Heat of 37 W has to get from a steel motor can, 52 mm in diameter and 104 mm long, into the plastic tube around it, which stands in water. The tube's bore tapers from 27.6 mm radius near the motor's back to 26.7 mm at its front face, where the motor is screwed against a wall with a recess 1 mm deep outside 23.3 mm radius. The motor enters from the wide end and must come out again for service. Design what fills the gap, allowing no more than 5 K across it; 20,000 are needed a year.

The gap grows from 0.7 to 1.6 mm, so a flat pad cannot fill it. I mould a tapered sleeve in filled silicone of 1.5 W/m K, and fit it greased so that the motor can be drawn out again.

Its bore is 51.8 mm, a light stretch on the can. Its outside is 0.05 mm over the tube's radius and the stretch adds 0.1 mm, so it wedges only in the last 17 mm of travel. Rubber bulges but does not compress, so 36 grooves, each 2 mm wide, give the ribs room; a 0.5 mm web holds them together. The ribs keep about 57% of the surface, and 37 W x 0.0012 / (1.5 x 0.0099) gives about 3 K.

An inward cuff hooks under the motor's face and draws the sleeve in with it. At 1.15 mm it is clamped in the 1 mm recess.

The part in CadQuery (millimetres):

```python
"""Heat sleeve."""

import math
import cadquery as cq

POD_END = 78
POD_BORE = 27.85
POD_DRAFT = 0.52
GROOVE_L = 3.4
MOTOR_D = 52
MOTOR_L = 104
CUFF_R, CUFF_T, HEAT_GROOVES, HEAT_GROOVE_W, HEAT_WEB = 23.5, 1, 36, 2, 0.5


def tan(degrees):
    return math.tan(math.radians(degrees))


def turn(*points):
    """Revolves a profile of (radius, z) about Z."""
    return cq.Workplane("XZ").polyline(points).close().revolve(360, (0, 0), (0, 1))


MOTOR_FACE, MOTOR_BACK = -MOTOR_L / 2, MOTOR_L / 2


def pod_bore(y):
    """The radius of the motor's room."""
    return POD_BORE - (POD_END - GROOVE_L - y) * tan(POD_DRAFT)


def make_heat_sleeve():
    """Leads the motor's 37 W of loss to the tube around it with about 3 K of rise. Its cuff draws it, greased, into the housing's taper, which wedges it onto the can in the last 17 mm, and is clamped under the motor's face."""
    ends, bore, cuff = (MOTOR_FACE - CUFF_T, MOTOR_BACK - 1), MOTOR_D / 2 - 0.1, MOTOR_FACE + 0.15
    sleeve = turn(*[(pod_bore(z) + 0.05, z) for z in ends], (bore, ends[1]), (bore, cuff), (CUFF_R, cuff), (CUFF_R, ends[0]))
    # grooves give the squeezed ribs room to bulge
    inner, outer = bore + HEAT_WEB, POD_BORE + 1
    grooves = (
        cq.Workplane("XY", origin=(0, 0, ends[0]))
        .polarArray((inner + outer) / 2, 180 / HEAT_GROOVES, 360, HEAT_GROOVES)
        .rect(outer - inner, HEAT_GROOVE_W)
        .extrude(ends[1] - ends[0])
    )
    return sleeve.cut(grooves)


result = make_heat_sleeve()
```
